Each finger of a gripper is pushed by a link between a sliding yoke and the finger's crank.

Take the yoke pin as the origin, x outward and y up.
- The yoke pin is Ø4, in a fork 8.4 mm wide. The crank pin is Ø6, with its centre 51.9 mm away.
- Jaws shut: the crank pin is at (43.4, −28.4). A fixed corner of the body stands at (23.0, −16.9), with metal below it.
- Jaws open: the crank pin is at (34.8, −38.5). A fixed edge starts at (12.0, −1.8) and falls outward at 35°, with metal above it.
- The link must touch neither at any point of the stroke.
- It carries 490 N in compression with the jaws shut, and swings slowly, thousands of times a month, without oiling.

Yearly need: 400.

The fixed corner rules out a straight bar. With the jaws shut it lies only 1.5 mm below the line between the pins, so a bar 11 mm wide would overlap it by 4 mm. I put a knee in the link, 6.4 mm above that line. It then passes the corner with 1.3 mm to spare, and the upper edge with 0.3 mm when the jaws are open. A higher knee would strike above.

The profile is flat, so I laser cut it from 7.94 mm 6061 sheet, which fits the fork as bought. The holes are reamed in a jig, as their spacing sets the finger's position.

The knee turns compression into bending: 490 × 6.4 = 3,140 N·mm on a section of 160 mm³ is 20 MPa, and 6 MPa of direct stress comes on top. The eyes are bored Ø6 and Ø8 for sintered bronze bushes, which run without oiling. Round the larger bush 1.5 mm of wall remains.

The part in CadQuery (millimetres):

```python
"""Push link."""

import math
import cadquery as cq

INNER_PIVOT = cq.Vector(18, -108.5)
CRANK = cq.Vector(41, 5.5)
KNUCKLE = INNER_PIVOT + CRANK
YOKE_PIN = cq.Vector(16, -74)
PUSH_KNEE = cq.Vector(47.5, -87.5)
LINK_R = 5.5
PUSH_T = 7.94
BUSH_D = 8


def bar(points, radius, t):
    """A flat link through the points, with round ends."""
    link = cq.Workplane("XY")
    for a, b in zip(points, points[1:]):
        middle, span = (a + b) * 0.5, b - a
        link = link.union(
            cq.Workplane("XY")
            .moveTo(middle.x, middle.y)
            .slot2D(span.Length + 2 * radius, 2 * radius, math.degrees(math.atan2(span.y, span.x)))
            .extrude(t)
        )
    return link


PUSH_PATH = (cq.Vector(0, 0), PUSH_KNEE - YOKE_PIN, KNUCKLE - YOKE_PIN)


def make_push_link():
    start, end = PUSH_PATH[0], PUSH_PATH[2]
    return (
        bar(PUSH_PATH, LINK_R, PUSH_T)
        .faces(">Z").workplane(origin=(start.x, start.y, PUSH_T))
        .hole(6)
        .faces(">Z").workplane(origin=(end.x, end.y, PUSH_T))
        .hole(BUSH_D)
    )


result = make_push_link()
```
